Please design the shaft of a 7.2 N m servo motor, 5,000 a year. Positions run rearward from the flange face.

- Output: 22 mm diameter from -45 to -5, 6 x 32 key centred at -24, M6 thread, 16 deep, in the end.
- Lip seal for a 25 mm shaft: -2 to 5.
- Front bearing, 25 bore: 8 to 25, fitted from the front and held by a 1.2 mm circlip ahead of it.
- Two rotor cores, 36 bore: 40 to 110, on one 10 x 63 key, with a 34-bore ring, 4 thick, at each end.
- Brake hub, 28 bore: 137 to 160.5, key 8 x 20.
- Rear bearing, 20 bore: 161 to 175.
- Encoder, 8 bore: shaft ends at 197, held by an M3 screw that enters 7 mm.

Peak torque is 18 N m and the brake's 12 N m. A radial load of 900 N acts at -24, at 2,000 rpm.

The neighbours set the diameters, so my work is the order of steps and the fits. The thickest seat, 36 mm, is in the middle. Cores, hub and rear bearing slide on from behind; the front ring and front bearing come from the front.

Bending peaks at the front bearing: 900 × 40.5 = 36,450 N mm, or 24 MPa in 25 mm. That is low, but the seal needs a hard track, so I choose 42CrMo4, turned from bar, with the track hardened and the journals ground.

The track is 24.9 ± 0.03 mm, so the 25 mm bearing passes without scratching it. A seal for a 25 mm shaft needs an h11 track, 24.87 to 25 mm; one of 24.8 mm would be 0.07 mm too thin. Its lead-in tapers from 22.3 mm over 2.6 mm to spare the lip. Bearing seats are 0.01 mm over nominal for a press fit. Core, ring and hub seats are 0.04 mm under, for retaining compound. The step at 25 mm is 34 mm across and backs the front inner ring. A 60° centre in each end supports the shaft, so that the journals can be ground between centres. The M6 thread alone would give the output end no seat for this, so its mouth is a cone, 10 mm across. The thread still ends 16 mm from the face, and 12.5 mm of it lies behind the cone.

The model, in CadQuery:

```python
"""Shaft M."""

import math
import cadquery as cq

EDGE = 0.5  # lead-in chamfers
SLIP = 0.04  # clearance of keyed and glued seats
BEARING_FIT = 0.01  # journals are k5 to m5
KEY_FIT = 0.02  # a keyway in the shaft is P9
DRILL_POINT = 140
PITCH = {3: 0.5, 6: 1}
KEYS = {6: 3.5, 8: 4, 10: 5}  # DIN 6885, by width: depth in shaft
TRACK_UNDER = 0.1  # the seal's track is this much under the bearing's bore, so that the ring passes it freely; still within h11
ABUTMENT_EDGE = 0.3  # of the shoulder for the rear bearing
STUB_D = 8  # shaft end under the encoder
CENTRE_HOLE = 4  # 60 degree centre in the stub
END_CENTRE = 10  # 60 degree centre at the mouth of the output end's thread
ENCODER_HUB = (11, 14)  # heights of the shaft's end and of the centre screw's head
POST_H = 6

shaft_d, shaft_z = 22, -45  # diameter, where it begins
journal_z, end_thread, out_key, seal_lead = -5, (6, 16), (6, 32, -24), 2.6  # key: width, length, middle
front_bore, front_width, front_z = 25, 17, 8
circlip = (23.9, 1.2)  # DIN 471: groove, thickness
stack_z, stack = 40, 70
shoulder_d, core_d, core_key = 34, 36, (10, 63)
hub_bore, hub_l, brake_key, brake_z = 28, 23, (8, 20), 160  # key: width, length
rear_bore, rear_width = 20, 14
lip_z = 180

stack_end = stack_z + stack
track_d = front_bore - TRACK_UNDER
front_end = front_z + front_width
hub_z = brake_z - hub_l
rear_z = brake_z + 1
stub_z = rear_z + rear_width + 1
stub_end = lip_z + POST_H + ENCODER_HUB[0]


def tan(degrees):
    return math.tan(math.radians(degrees))


def threaded_hole(z, along, d, depth):
    """A blind thread on the axis, from z; along is 1 rearward and -1 forward."""
    drill_r = (d - PITCH[d]) / 2
    drill_depth = depth + 2 * PITCH[d]
    points = [
        (0, 0),
        (d / 2, 0),
        (d / 2, depth),
        (drill_r, depth),
        (drill_r, drill_depth),
        (0, drill_depth + drill_r / tan(DRILL_POINT / 2)),
    ]
    return (
        cq.Workplane("XZ")
        .polyline([(r, z + along * t) for r, t in points])
        .close()
        .revolve(360, (0, 0), (0, 1))
    )


# The turned outline from front to rear; each step has a lead-in on the side from which its part comes.
shaft_r = shaft_d / 2
track_r = track_d / 2
front_r = (front_bore + BEARING_FIT) / 2
shoulder_r = (shoulder_d - SLIP) / 2
core_r = (core_d - SLIP) / 2
hub_r = (hub_bore - SLIP) / 2
rear_r = (rear_bore + BEARING_FIT) / 2
stub_r = (STUB_D - SLIP / 2) / 2

shaft_path = [
    # output end
    (shaft_r - EDGE, shaft_z),
    (shaft_r, shaft_z + EDGE),
    (shaft_r, journal_z),
    # seal's track
    (track_r - seal_lead / 2, journal_z),
    (track_r, journal_z + seal_lead),
    (track_r, front_z - circlip[1]),
    # front bearing
    (front_r, front_z + 0.3),
    (front_r, front_end),
    # shoulder
    (shoulder_r - EDGE, front_end),
    (shoulder_r, front_end + EDGE),
    (shoulder_r, stack_z),
    # rotor cores
    (core_r - EDGE, stack_z),
    (core_r, stack_z + EDGE),
    (core_r, stack_end - EDGE),
    (core_r - EDGE, stack_end),
    (shoulder_r, stack_end),
    (shoulder_r, hub_z - EDGE),
    (shoulder_r - EDGE, hub_z),
    # brake hub
    (hub_r, hub_z),
    (hub_r, rear_z - ABUTMENT_EDGE),
    (hub_r - ABUTMENT_EDGE, rear_z),
    # rear bearing
    (rear_r, rear_z),
    (rear_r, stub_z - EDGE),
    (rear_r - EDGE, stub_z),
    # encoder
    (stub_r, stub_z),
    (stub_r, stub_end - EDGE),
    (stub_r - EDGE, stub_end),
]

# Width, length, middle and the diameter of the shaft there: output, rotor cores, brake hub.
keyways = [
    (*out_key, shaft_d),
    (*core_key, stack_z + stack / 2, core_d),
    (*brake_key, hub_z + hub_l / 2, hub_bore),
]

shaft = (
    cq.Workplane("XZ")
    .polyline([
        (0, shaft_z + END_CENTRE / 2 / tan(30)),
        (END_CENTRE / 2, shaft_z),
        *shaft_path,
        (CENTRE_HOLE / 2, stub_end),
        (0, stub_end - CENTRE_HOLE / 2 / tan(30)),
    ])
    .close()
    .revolve(360, (0, 0), (0, 1))
)

circlip_w = circlip[1] + 0.1
circlip_groove = (
    cq.Workplane("XZ")
    .moveTo(circlip[0] / 2, front_z - circlip_w)
    .rect(3, circlip_w, centered=False)
    .revolve(360, (0, 0), (0, 1))
)
shaft = shaft.cut(circlip_groove)

for width, length, middle, d in keyways:
    keyway = (
        cq.Workplane("ZX", origin=(0, d / 2 - KEYS[width], middle))
        .slot2D(length, width - KEY_FIT)
        .extrude(width)
    )
    shaft = shaft.cut(keyway)

# the centre screw of the encoder goes in by engaged
engaged = 10 - ENCODER_HUB[1] + ENCODER_HUB[0]
stub_depth = math.ceil(2 * (engaged + 1.5 * PITCH[3])) / 2

shaft = shaft.cut(threaded_hole(shaft_z, 1, *end_thread))
shaft = shaft.cut(threaded_hole(stub_end, -1, 3, stub_depth))

result = shaft
```
